A fitter sets a cabinet controller with this knob, and it must glow red when an LED behind it lights. Datum (mm): knob axis, z forward from the cover's face.
- Scale ring on the face: bore 15.5, top at z 2. It keeps the knob in. Its snap legs need the space outside radius 8.4.
- Cover well: bore 16.7; floor from z −5.5 to −7 with a 12.6 hole. A fixed stop in the hole, radius 3 to 6.3, leaves 265° of turn to a lug 1.8 wide, centred under the pointer.
- Potentiometer rotor: hole Ø4 through z −19.6 to −24.4, with one flat 1 from the axis, 90° anticlockwise from the pointer. It has no end stops. The LED is below it.
- Screwdriver blade 0.8 × 4; 20 N push, 0.3 N·m. It must not turn under a brushing hand.
- Mains equipment, up to 55 °C; 60,000 a year.

The knob must pass light, turn the rotor and keep screwdriver loads off it. Translucent red flame-retardant polycarbonate does this in one moulding.

A skirt stands on the well's floor and takes the push. A 16.3 mm flange sits 0.2 mm under the ring, which traps it. The lug hangs through the floor's hole. At 4.5 mm mean radius it sees 300 / 4.5 = 67 N, about 30 MPa in bending, and a web ties it to the skirt.

The stem is 3.8 mm across with one flat, so it enters the rotor one way only, and a pointed tip helps it find the hole. It also carries the LED's light up to the face.

The face lies 0.1 mm below the ring's top and offers only a slot, 5 × 1.4 × 1.5 mm, and a pointer groove 1 mm wide. The gate sits on a flat 0.5 mm deep in the flange. The stub therefore clears the well, and the ring hides it.

The model, in build123d:

```python
"""Knob. Its own face is at z = 0, 1.9 forward of the cover's face; pointer along x. The stem turns the potentiometer and pipes up the light of the LED under it."""

from build123d import *

WALL = 2
DRAFT = 0.5
BACK = 3.4
PANEL = 35.9
FLOOR = BACK + WALL
INSIDE_R = 0.5
FIT = 0.1
PLAY = 0.2
RING_HIGH = 2
KNOB_D, KNOB_TOP = 15.2, PANEL + RING_HIGH - FIT
SLOT_LONG, SLOT_W, SLOT_DEEP, POINTER_W, POINTER_DEEP = 5, 1.4, 1.5, 1, 0.6
FLANGE_D, FLANGE_TOP, FLANGE_THICK, GATE_FLAT, LUG = 16.3, -2.1, 1.2, 0.5, 1.8
WELL_FLOOR = PANEL - 5.5
WELL_FOOT = PANEL - 7
WELL_HOLE = 12.6
STEM_D, STEM_FLAT, STEM_LEAD = 4, 1, 1.2  # the rotor's D hole, its flat from the axis
BOARD_T = 1.6
BOARD_Z = FLOOR + 3
BOARD_TOP = BOARD_Z + BOARD_T
POT_LIFT = 1.5
UNDER = (Align.CENTER, Align.CENTER, Align.MAX)


def level(z):
    return Plane.XY.offset(z)


def stem_outline(inset=0):
    with BuildSketch(mode=Mode.PRIVATE) as stem:
        Circle(STEM_D / 2 - inset)
        with Locations((0, STEM_FLAT - inset)):
            Rectangle(STEM_D, STEM_D, align=(Align.CENTER, Align.MIN), mode=Mode.SUBTRACT)
    return stem.sketch


seat, tip = WELL_FLOOR - KNOB_TOP, BOARD_TOP + POT_LIFT + PLAY - KNOB_TOP
with BuildPart() as knob:
    Cylinder(KNOB_D / 2, -FLANGE_TOP, align=UNDER)
    fillet(knob.edges().group_by(Axis.Z)[-1], 0.3)
    with BuildSketch(Plane.XZ):  # flange, and the skirt that stands in the well
        r, under = KNOB_D / 2, FLANGE_TOP - FLANGE_THICK
        Polygon((r - 1.3, FLANGE_TOP), (r - 1.2, seat), (r - 0.1, seat), (r, under), (FLANGE_D / 2, under),
                (FLANGE_D / 2, FLANGE_TOP), align=None)
    revolve()
    fillet(knob.edges().filter_by(lambda edge: edge.is_closed).sort_by(SortBy.RADIUS)[0], INSIDE_R)
    with Locations((-FLANGE_D / 2, 0, FLANGE_TOP)):  # flat that keeps the gate's stub off the well
        Box(2 * GATE_FLAT, FLANGE_D, FLANGE_THICK, align=UNDER, mode=Mode.SUBTRACT)
    with BuildSketch(level(FLANGE_TOP)):  # floor of the slot
        SlotOverall(SLOT_LONG + 3, SLOT_W + 3)
    extrude(amount=-0.7, taper=30)
    with BuildSketch(level(tip + STEM_LEAD)) as stem:  # stem with one flat and a pointed lead-in
        add(stem_outline(FIT))
    extrude(amount=FLANGE_TOP - tip - STEM_LEAD, taper=-DRAFT)
    extrude(stem.sketch, amount=-STEM_LEAD, taper=35)
    with BuildSketch(level(FLANGE_TOP)):  # stop lug
        Rectangle(WELL_HOLE / 2 - 0.3, LUG + FIT, align=(Align.MIN, Align.CENTER))
    extrude(amount=WELL_FOOT - KNOB_TOP - FLANGE_TOP, taper=DRAFT)
    with BuildSketch(level(FLANGE_TOP)):  # web that ties it to the skirt
        Rectangle(r - 1, LUG + FIT, align=(Align.MIN, Align.CENTER))
    extrude(amount=seat + PLAY - FLANGE_TOP, taper=DRAFT)
    with BuildSketch():  # slot for a blade 0.8 x 4, ISO 2380
        RectangleRounded(SLOT_LONG, SLOT_W, 0.5)
    extrude(amount=-SLOT_DEEP, taper=2, mode=Mode.SUBTRACT)
    with BuildSketch():  # pointer
        Rectangle(KNOB_D, POINTER_W, align=(Align.MIN, Align.CENTER))
    extrude(amount=-POINTER_DEEP, mode=Mode.SUBTRACT)

result = knob.part
```
